A brake shoe on a heavy carrier pivots on this pin, which is held in a 25 mm hole through a carrier plate 35 mm thick. The shoe straddles the plate with two webs, each 10 mm thick and 0.3 mm off the plate, bored 25.2 mm, and it pushes on the pin with about 120 kN in a full stop, the drum's drag included, while turning by less than a degree. Brake dust and heat surround it, the shoe is replaced when worn, and 960 pins are needed a year.

The pin is loaded in double shear: 60 kN on each side over 491 mm² is 122 MPa. The harder condition is under the webs, where 60 kN on 25 x 10 mm makes 240 MPa. I therefore turn it from quenched and tempered 42CrMo4 bar.

It is a plain cylinder without head or groove. Ground to 25.04 mm, it is pressed into the plate with 0.04 mm of interference, and the same diameter leaves 0.16 mm of play in the shoe. All movement is then between pin and shoe, and the hole in the plate does not wear.

Plate, gaps and webs add up to 55.6 mm. At 66 mm the pin stands out about 5 mm on each side, so the webs bear over their full thickness. The 1 mm chamfers guide it into the press fit.

The part in CadQuery (millimetres):

```python
"""Shoe pin."""

import cadquery as cq

SHOE_PIN_D = 25
PIN_PRESS = 0.04
LENGTH = 66
EDGE = 1

result = (
    cq.Workplane("XY")
    .circle((SHOE_PIN_D + PIN_PRESS) / 2)
    .extrude(LENGTH)
    .faces("<Z or >Z")
    .edges()
    .chamfer(EDGE)
)
```
